Each end of a linear actuator needs a cover that keeps fingers and dust away from a fixed screw end and its nut. Heights are from the machine bed, widths from the centreline, depths from the end face of the actuator's base. The base is 145 mm wide. The screw's axis is 67 mm up; its end stands out 15 mm, at one end of the actuator with springs 40 mm across behind the nut. A top cover, upper face at 115 mm, has a hole for an M3 screw 11 mm inside the end face, with a thread below. The base's floor has two open hollows, 9 mm wide and 14 mm high, centred 59.5 mm out and 12 mm up; M3 set screws can reach into them from the flanks, 13 mm up and 5 mm in. A moving plate passes over the top cover, 119 mm up across the middle 120 mm and 117 mm up outside that. The cover carries only knocks, indoors. 400 are needed a year.

A hollow shell with 400 identical copies a year suits a moulding in ABS, which stands knocks. Everything points along the draw: shell, top tab and two pegs. The mould therefore needs no slides, and the cross holes for the screws are drilled afterwards. The outside has 1.5° of draft.

The shell is 19 mm deep with walls of about 2.5 mm. A raised disc in front of the screw adds 1.5 mm, which leaves 2.6 mm beyond the screw's end. The tab is 18 mm wide and 2.5 mm thick. It lies on the top cover and ends at 117.5 mm, so the moving plate clears it by 1.5 mm. One countersunk M3 holds it down.

The pegs reach 10 mm into the hollows. They are tubes about 8.7 mm across, a loose fit in the 9 mm width, and hollow so that they do not sink while cooling. The set screws enter a 3.2 mm hole in each and pin the lower edge. The sloping brow and the arch are there for looks.

The model, in build123d:

```python
"""X end cap."""

from collections import namedtuple
from build123d import *

FRONT = (0, -1, 0)
SIDES = (1, -1)
LEAD_IN = 0.5
X_W = 145
X_BAND_Z = 41
X_SLOT_Z = 13
X_SCREW_Z = 67
X_CELLS = [(22, 11.5, 32, 11), (59.5, 12, 9, 14)]  # the floor's hollows: middle from the centreline and from the bed, width and height
X_TAB_SCREW_Y = 11
X_CAP_DEEP, X_CAP_H, X_CAP_R, X_CAP_WALL, X_CAP_DRAFT = 19, 117.5, 20, 2.5, 1.5
X_CAP_BROW_Z, X_CAP_BROW_BACK, X_CAP_ARCH_R, X_CAP_DISC_R, X_CAP_DISC_H = 91, 10, 39, 32.5, 1.5
X_CAP_CHIN, X_TAB_W, X_TAB_L = 0.8, 18, 20
X_PEG_L = 10
X_PEG_SCREW_Y = 5
CLEARANCE = {3: 3.4, 4: 4.5, 5: 5.5, 6: 6.6, 8: 9}
COUNTERBORE = {3: 6.5, 4: 8, 5: 10, 8: 14}
DRILL_POINT = 0.182  # height of a 140 degree point over its diameter
Holes = namedtuple("Holes", "kind d points into depth through bore sink pitch pilot", defaults=(True, None, None, None, None))


def drilled(d, points, into, depth, through=True):
    return Holes("drill", d, points, into, depth, through)


def for_screws(m, points, into, depth, bore=0, sink=False):
    """Clearance holes for M screws, plain, counterbored so deep, or countersunk."""
    return Holes("drill", CLEARANCE[m], points, into, depth, True, (COUNTERBORE[m], bore) if bore else None, 2.24 * m if sink else None)


def pilot_d(holes):
    return {"drill": holes.d, "tap": round(holes.d - (holes.pitch or 0) + 0.01, 1), "ream": round(holes.d - 0.2, 1)}[holes.kind]


def outline(points, radius=0, mirrored=False):
    """A closed outline as a sketch of its own; a point's third number is its own corner radius."""
    if mirrored:
        points = [*points, *[(-p[0], *p[1:]) for p in reversed(points)]]
    if sum(a[0] * b[1] - a[1] * b[0] for a, b in zip(points, [*points[1:], points[0]])) < 0:
        points = points[::-1]
    with BuildSketch() as sketch:
        Polygon(*[p[:2] for p in points], align=None)
        for size in {p[2] if len(p) > 2 else radius for p in points} - {0}:
            corners = [Vector(p[:2]) for p in points if (p[2] if len(p) > 2 else radius) == size]
            fillet([v for v in sketch.vertices() if any((Vector(v) - c).length < 1e-6 for c in corners)], size)
    return sketch.sketch


def half_section(points):
    """(radius, z) points, ready to revolve about Z."""
    return Plane.XZ * outline(points)


def hole_form(holes):
    r, pilot, depth = holes.d / 2, pilot_d(holes) / 2, holes.pilot or holes.depth
    mouth = [(r, 0)]
    if holes.bore:
        mouth = [(holes.bore[0] / 2, 0), (holes.bore[0] / 2, -holes.bore[1]), (r, -holes.bore[1])]
    if holes.sink or holes.kind == "ream":
        wide = (holes.sink or holes.d + 2 * LEAD_IN) / 2
        mouth = [(wide, 0), (r, r - wide)]
    floor = [(0, -holes.depth)]
    if not holes.through:
        floor = [(pilot, -holes.depth), (pilot, -depth)] * (pilot < r) + [(0, -depth - 2 * pilot * DRILL_POINT)]
    with BuildPart() as form:
        revolve(half_section([(0, 0), *mouth, (r, -holes.depth), *floor]), Axis.Z)
    return form.part


def cut_holes(table):
    for holes in table.values():
        form = hole_form(holes)
        with Locations(*[Plane(p, z_dir=-Vector(holes.into)) for p in holes.points]):
            add(form, mode=Mode.SUBTRACT)


def x_cap_body(wall):
    """The end cap's outside, or with wall the room inside it; it stands on z = 0, y is the height."""
    half, deep, top = X_W / 2 - wall, X_CAP_DEEP - wall, X_CAP_H - wall
    if wall:
        rim, deep = [(half - 5.5, wall, 2), (half, wall + 4.7, 2)], deep - X_CAP_CHIN / 2
    else:
        rim = [(half - 7, 0), (half, 6), (half, X_SLOT_Z - 2.6), (half - 0.8, X_SLOT_Z - 1.6), (half - 0.8, X_SLOT_Z + 1.6), (half, X_SLOT_Z + 2.6), (half, X_BAND_Z), (half - 0.5, X_BAND_Z + 1)]
    with BuildPart() as body:
        extrude(outline([*rim, (rim[-1][0], top, X_CAP_R - wall)], mirrored=True), amount=deep, taper=X_CAP_DRAFT)
        brow = [(X_CAP_BROW_Z - wall / 4, deep), (X_CAP_H - wall / 4, deep - X_CAP_BROW_BACK), (X_CAP_H + 1, deep + 1), (X_CAP_BROW_Z - 1, deep + 1)]
        extrude(Plane.YZ * outline(brow), amount=X_W, both=True, mode=Mode.SUBTRACT)
        face, slope = body.faces().filter_by(lambda f: f.normal_at().Z > 0.5)
        fillet(list(set(face.edges()) ^ set(slope.edges())), 1)
        if not wall:
            chin = [(-1, deep - X_CAP_CHIN), (X_BAND_Z - 0.5, deep - X_CAP_CHIN), (X_BAND_Z, deep + 1), (-1, deep + 1)]
            extrude(Plane.YZ * outline(chin), amount=X_W, both=True, mode=Mode.SUBTRACT)
        with Locations((0, X_SCREW_Z, deep - X_CAP_BROW_BACK)):
            Cone(X_CAP_ARCH_R - wall + 0.5, X_CAP_ARCH_R - wall, X_CAP_BROW_BACK, 180, align=(Align.CENTER, Align.MIN, Align.MIN))
        with Locations((0, X_SCREW_Z, deep - 1)):
            Cone(X_CAP_DISC_R - wall + 0.5, X_CAP_DISC_R - wall, X_CAP_DISC_H + 1, align=(Align.CENTER, Align.CENTER, Align.MIN))
    return body.part


X_PEG_X, X_PEG_R = X_CELLS[1][0], X_CELLS[1][2] / 2 - 0.15
X_CAP_HOLES = {
    "tab screw": for_screws(3, [(0, X_CAP_H, -X_TAB_SCREW_Y)], FRONT, X_CAP_WALL, sink=True),
    **{f"peg, {name}": drilled(3.2, [(s * (X_PEG_X + X_PEG_R), X_SLOT_Z, -X_PEG_SCREW_Y)], (-s, 0, 0), 2.5) for name, s in (("right", 1), ("left", -1))},
}


def x_cap_moulding():
    with BuildPart() as tab:
        extrude(Pos(0, X_CAP_H - X_CAP_WALL / 2) * outline([(X_TAB_W / 2, -X_CAP_WALL / 2), (X_TAB_W / 2, X_CAP_WALL / 2)], mirrored=True), amount=-X_TAB_L, taper=0.6)
        with BuildSketch(Plane.XZ):
            SlotOverall(2 * X_TAB_L - 0.2, X_TAB_W + 0.2, rotation=90)
        extrude(amount=-2 * X_CAP_H, mode=Mode.INTERSECT)
    with BuildPart() as peg:  # enters a hollow of the base, where a set screw from the flank pins it
        root = X_CAP_DEEP - X_CAP_WALL
        revolve(half_section([(3, -X_PEG_L), (X_PEG_R - 0.3, -X_PEG_L), (X_PEG_R - 0.1, 0.5 - X_PEG_L), (X_PEG_R + 0.15, root), (2.75, root)]), Axis.Z)
    with BuildPart() as part:
        add(x_cap_body(0))
        add(x_cap_body(X_CAP_WALL), mode=Mode.SUBTRACT)
        add(tab.part)
        with Locations(*[(s * X_PEG_X, X_SLOT_Z) for s in SIDES]):
            add(peg.part)
    return part.part


with BuildPart() as part:
    add(x_cap_moulding())
    cut_holes(X_CAP_HOLES)

result = part.part
```
